In a sliding constant-velocity joint this piece holds six 18 mm balls in one plane, on a 54 mm circle, and must tip that plane by half the joint's bend of up to 30°; a ball may push it sideways with about 3 kN. Outside it slides in a 64 mm bore, and inside it swivels on a race 24 mm long whose 49.94 mm sphere is centred 4 mm from the ball plane toward the shaft. The race's six lands must pass in from the end away from the shaft, and the balls must not fall out before the housing is fitted; 20,000 a year.

To tip by half the bend, the cage needs two sphere centres at equal distances on opposite sides of the balls. The race fixes the inner one at 4 mm toward the shaft, so I put the outer one 4 mm the other way. The outer sphere is 63.94 mm across and slides in the bore with 0.06 mm of play. Toward the shaft it runs into a 15° taper, which lets the cage tip 15° before it lies along the bore.

The race's lands would not pass the 45 mm opening, so six reliefs reach out to 52 mm, in line with the windows. Once inside, the race turns half a pitch and its lands sit behind the solid parts. The balls then lock it there.

The windows are 21 mm long, so the balls can wander, and 17.99 mm wide, so they grip the balls lightly. The cage is turned from 16MnCr5 tube, carburised, and ground on its spheres and windows.

CAD program (FreeCAD, mm):

```python
"""Plunging cage."""

from math import cos, radians, sin, sqrt, tan

import FreeCAD as App
import Part
from FreeCAD import Vector

BEND = 30
BALLS, BALL_R = 6, 9
SPHERE_PLAY = 0.03
WINDOW_CORNER = 6
CAGE_OFFSET = 4
PLUNGE_RACE_R, BORE_R = 25, 32
PLUNGE_CAGE_Z, PLUNGE_CAGE_OPENING = (-15, 15), 22.5
PLUNGE_WINDOW = (21, 2 * BALL_R - 0.01)  # a light grip keeps the balls in until the cup is on
SCALLOP_R, SCALLOP_AT = 10, 16  # reliefs that let the race's lands into the cage


def at_height(sphere_r, z, centre=0):
    return Vector(sqrt(sphere_r**2 - (z - centre) ** 2), 0, z)


def at_radius(sphere_r, r, side, centre=0):
    return Vector(r, 0, centre + side * sqrt(sphere_r**2 - r**2))


def plunging_cage_body(outer=BORE_R - SPHERE_PLAY, inner=PLUNGE_RACE_R):
    """Outside and inside in one profile. The taper meets the cup's bore at full bend."""
    back, front = PLUNGE_CAGE_Z
    taper = radians(BEND / 2)
    r, z = outer * cos(taper), outer * sin(taper) - CAGE_OFFSET
    outer_back = at_height(outer, back, -CAGE_OFFSET)
    outer_front = Vector(r, 0, z)
    inner_front = at_height(inner, front, CAGE_OFFSET)
    inner_back = at_radius(inner, PLUNGE_CAGE_OPENING, -1, CAGE_OFFSET)
    profile = Part.Wire([
        Part.Arc(outer_back, at_height(outer, 0, -CAGE_OFFSET), outer_front).toShape(),
        Part.LineSegment(outer_front, Vector(r - (front - z) * tan(taper), 0, front)).toShape(),
        Part.LineSegment(Vector(r - (front - z) * tan(taper), 0, front), inner_front).toShape(),
        Part.Arc(inner_front, at_height(inner, 0, CAGE_OFFSET), inner_back).toShape(),
        Part.LineSegment(inner_back, Vector(PLUNGE_CAGE_OPENING, 0, back)).toShape(),
        Part.LineSegment(Vector(PLUNGE_CAGE_OPENING, 0, back), outer_back).toShape(),
    ])
    return Part.Face(profile).revolve(Vector(0, 0, 0), Vector(0, 0, 1), 360)


width, height = PLUNGE_WINDOW
window = Part.makeBox(BORE_R, width, height, Vector(0, -width / 2, -height / 2))
window = window.makeFillet(
    WINDOW_CORNER,
    [e for e in window.Edges if abs(e.Vertexes[0].X - e.Vertexes[1].X) > 1],
)
scallop = Part.makeCylinder(
    SCALLOP_R, -PLUNGE_CAGE_Z[0], Vector(SCALLOP_AT, 0, PLUNGE_CAGE_Z[0])
)

cage = plunging_cage_body()
for k in range(BALLS):
    angle = 360 * k / BALLS
    cage = cage.cut(window.rotated(Vector(0, 0, 0), Vector(0, 0, 1), angle))
    cage = cage.cut(scallop.rotated(Vector(0, 0, 0), Vector(0, 0, 1), angle))

result = cage.removeSplitter()
Part.show(result)
```
